Spectators and referee tell by the head which way this half-metre fighting robot faces. It holds nothing, but gets hit and fallen on.

- It stands on the chest's roof, which slopes down toward the front at 24.4°. Datum: the point of that roof on the centre line, 17 mm ahead of the waist axis.
- Two 2.9 mm tapping screws come up through the roof, 4.5 mm to each side and 9 mm down the slope from the datum.
- The roof ends 1.5 mm ahead of the datum, measured level. Behind that lies the frame's level deck, 0.7 mm above the datum.
- A rib 11 mm high crosses the deck from cap to cap. Its front lies 22 mm behind the datum, measured level.
- The shoulder caps begin 26.5 mm to each side.
- As light as it can be; two a year.

The head has to show a direction, survive knocks and weigh little. A 29.5 mm square box with one edge forward does the first, and a blow from ahead meets two slanting faces. Turned like this it is 42 mm across its corners, which leaves over 5 mm to each shoulder cap.

I print it in PETG on its flat top, so the hollow opens upward and needs no support. Walls and top are 1.6 mm. The screws need more than that, so two bosses 6.2 mm wide stand inside, joined to the front walls, with pilot holes 9 mm deep.

The underside follows both neighbours. It sits on the sloping roof in front, then steps and reaches down behind, ending 0.25 mm above the deck. Hardly any gap shows at the back, and the roof alone carries it.

The rib on the deck decides the rear edge. Rounded to 0.6 mm like the other three, its foot would reach 22.2 mm behind the datum, 0.2 mm into the rib. So I round that edge to 1.6 mm. It ends at 21.7 mm, over 0.25 mm clear, and the wall there is still 1.6 mm thick.

The part in build123d (millimetres):

```python
"""Head. Stands square on the chest's roof, and reaches down to the frame's deck behind it."""

import math
from build123d import *

SHOULDER_X = 79.5
HUB_RISE = 4.75
WALL, SKIN = 2, 1.6  # printed walls, and those of the shells
PLAY = 0.25  # a side, in printed pockets
TAP_PILOT = 2.3
TAP_SEAT = 6.2
FRAME_X = SHOULDER_X - HUB_RISE + WALL  # outside of the shoulder bays
FRAME_TOP = 152
FRAME_FRONT, FRAME_BACK = -18.5, 16.5  # depth
CHEST_WEDGE = dict(y=-22, high=(FRAME_X, 149), low=(58.5, 82), keel=(-76, 124.5), tip=40)
HEAD, HEAD_H, HEAD_Y = 29.5, 24.5, -17
HEAD_SCREWS = [(-4.5, -9), (4.5, -9)]


def bore(plane, spots, diameter, depth, lead_in=0.0):
    """Holes into the part being built, from a plane whose normal points out of it."""
    with Locations(plane), Locations(*spots):
        Cylinder(diameter / 2, depth, align=(Align.CENTER, Align.CENTER, Align.MAX), mode=Mode.SUBTRACT)
        if lead_in:
            Cone(diameter / 2, diameter / 2 + lead_in, lead_in, align=(Align.CENTER, Align.CENTER, Align.MAX), mode=Mode.SUBTRACT)


def facing(origin, z_dir, x_dir=None):
    return Plane(origin=origin, z_dir=z_dir, x_dir=x_dir)


def wedge_planes(y, high, low, keel, tip):
    """Roof, underside and the two faces of a wedge, looking outward. Its side edges run from high to low at y;
    its keel starts at keel (y, z) and runs down to the height tip."""
    a, b, k = Vector(high[0], y, high[1]), Vector(low[0], y, low[1]), Vector(0, *keel)
    face = (k - a).cross(b - a).normalized()
    point = Vector(0, k.Y - face.Z * (tip - k.Z) / face.Y, tip)
    return [
        facing(k, (0, k.Z - a.Z, a.Y - k.Y), (1, 0, 0)),
        facing(point, (0, b.Z - point.Z, point.Y - b.Y), (1, 0, 0)),
        facing(k, face),
        facing(k, (-face.X, face.Y, face.Z)),
    ]


def head_plane():
    """The chest's roof under the middle of the head."""
    roof = wedge_planes(**CHEST_WEDGE)[0]
    return roof.shift_origin(roof.origin + roof.y_dir * ((HEAD_Y - roof.origin.Y) / roof.y_dir.Y))


roof = head_plane()
with BuildPart() as head:
    with BuildSketch(Plane.XY.offset(HEAD_H)) as outside:
        Rectangle(HEAD, HEAD, rotation=45)
        fillet(outside.vertices().sort_by(Axis.Y)[:3], 0.6)
        fillet(outside.vertices().sort_by(Axis.Y)[-1], SKIN)  # the rear edge, whose foot so clears the rib on the deck
    extrude(amount=-HEAD_H - 10)
    chamfer(head.edges().group_by(Axis.Z)[-1], 0.4)
    with BuildSketch(Plane.XY.offset(HEAD_H - SKIN)):
        Rectangle(HEAD - 2 * SKIN, HEAD - 2 * SKIN, rotation=45)
        for x, y in HEAD_SCREWS:  # their bosses join the front walls
            with Locations((1.5 * x, y - abs(x) / 2)):
                SlotCenterToCenter(math.hypot(x, x), TAP_SEAT, rotation=-math.copysign(45, x), mode=Mode.SUBTRACT)
    extrude(amount=-HEAD_H - 10, mode=Mode.SUBTRACT)
    step = roof.to_local_coords(Vector(0, FRAME_FRONT - PLAY, FRAME_TOP + PLAY))
    far = roof.to_local_coords(Vector(0, FRAME_BACK, FRAME_TOP + PLAY))
    with BuildSketch(Plane.YZ):
        Polygon((-HEAD, 0), (-HEAD, -HEAD), (far.Y, -HEAD), (far.Y, far.Z), (step.Y, step.Z), (step.Y - 0.8, 0), align=None)
    extrude(amount=HEAD, both=True, mode=Mode.SUBTRACT)
    bore(facing((0, 0, 0), (0, 0, -1), (-1, 0, 0)), HEAD_SCREWS, TAP_PILOT, 9)

result = head.part
```
